The stem holds a tile cutter's scoring wheel under the handle's head. Datum: z along the stem, z 0 level with the handle's pivot.
- It fits a reamed 12 mm bore from z −28 to z 18 and shoulders against the bore's lower end.
- An M5 screw, square to the stem at z −20, clamps it. It comes in along the direction of travel.
- The bought carbide wheel is 22 mm across and 2 mm thick, with a 6 mm bore. Its centre is at z −73 and it turns on a 6 mm hardened dowel, 14 mm long, which must be held in the stem.
- The wheel must run in line with the travel, with as little side play as free running allows; wheel and slot together can scatter by 0.1 mm.
- If the user leans on it, 3.3 kN comes up through the wheel with the stem 32 degrees off upright.
- Wet porcelain grit. 8,000 a year.

Leaning on the handle bends the stem most where the shank meets its shoulder. 3,300 x sin 32° x 45 mm = 79 N·m on an 11.94 mm shank gives about 470 MPa, and the thrust adds 25. Mild steel would bend, so the stem is turned from quenched and tempered 42CrMo4 and zinc plated.

Below the shoulder it is 14 mm thick, which is the dowel's length and leaves a tine of nearly 6 mm on each side of the wheel. The slit is 2.15 mm wide. That leaves 0.05 mm of play at the worst scatter and keeps the wheel's wander small. It ends 1.5 mm above the wheel's rim. The axle hole is reamed 0.03 mm under size, so the dowel stays put by its press fit.

A flat 1 mm deep takes the clamp screw. It is cut square to the slit, so tightening the screw also turns the wheel into line with the travel. The flat is 7 mm long at its floor and runs out in round ends, 11.4 mm apart at the shank's surface, and these ends stop the stem from dropping out if the screw works a little loose.

CAD program (FreeCAD, mm):

```python
"""Scoring stem."""

import FreeCAD as App
import Part
from FreeCAD import Vector

STEM_D = 14
SHANK_D = 12
STEM_SEAT = -28
STEM_TOP = 18
CLAMP_Z = -20
WHEEL_Z, WHEEL_D, WHEEL_T, WHEEL_PLAY, AXLE_D = -73, 22, 2, 0.15, 6
PRESS = 0.03  # a hole for a dowel is reamed or ground this much under size

STEM_END, FORK_Z, FLAT_DEPTH, FLAT_L = WHEEL_Z - 6, WHEEL_Z + WHEEL_D / 2 + 1.5, 1, 13

shank = SHANK_D / 2 - 0.03
stem = Part.makeCone(STEM_D / 2 - 2, STEM_D / 2, 2, Vector(0, 0, STEM_END)).multiFuse([
    Part.makeCylinder(STEM_D / 2, STEM_SEAT - STEM_END - 2, Vector(0, 0, STEM_END + 2)),
    Part.makeCylinder(shank, STEM_TOP - 1 - STEM_SEAT, Vector(0, 0, STEM_SEAT)),
    Part.makeCone(shank, shank - 1, 1, Vector(0, 0, STEM_TOP - 1)),
]).removeSplitter()

fork_w = WHEEL_T + WHEEL_PLAY
fork = Part.makeBox(
    STEM_D + 2, fork_w, WHEEL_D,
    Vector(-(STEM_D + 2) / 2, -fork_w / 2, FORK_Z - WHEEL_D),
)

# the clamp screw's flat
x, y = FLAT_DEPTH - SHANK_D / 2 - 3, -STEM_D
z1 = CLAMP_Z + 1 - (FLAT_L - 6) / 2
z2 = CLAMP_Z + 1 + (FLAT_L - 6) / 2
slot = Part.Wire([
    Part.LineSegment(Vector(x + 3, y, z1), Vector(x + 3, y, z2)).toShape(),
    Part.Arc(Vector(x + 3, y, z2), Vector(x, y, z2 + 3), Vector(x - 3, y, z2)).toShape(),
    Part.LineSegment(Vector(x - 3, y, z2), Vector(x - 3, y, z1)).toShape(),
    Part.Arc(Vector(x - 3, y, z1), Vector(x, y, z1 - 3), Vector(x + 3, y, z1)).toShape(),
])
flat = Part.Face(slot).extrude(Vector(0, 2 * STEM_D, 0))

axle = Part.makeCylinder(
    (AXLE_D - PRESS) / 2, 2 * STEM_D, Vector(0, -STEM_D, WHEEL_Z), Vector(0, 1, 0)
)

result = stem.cut(fork).cut(flat).cut(axle)
Part.show(result)
```
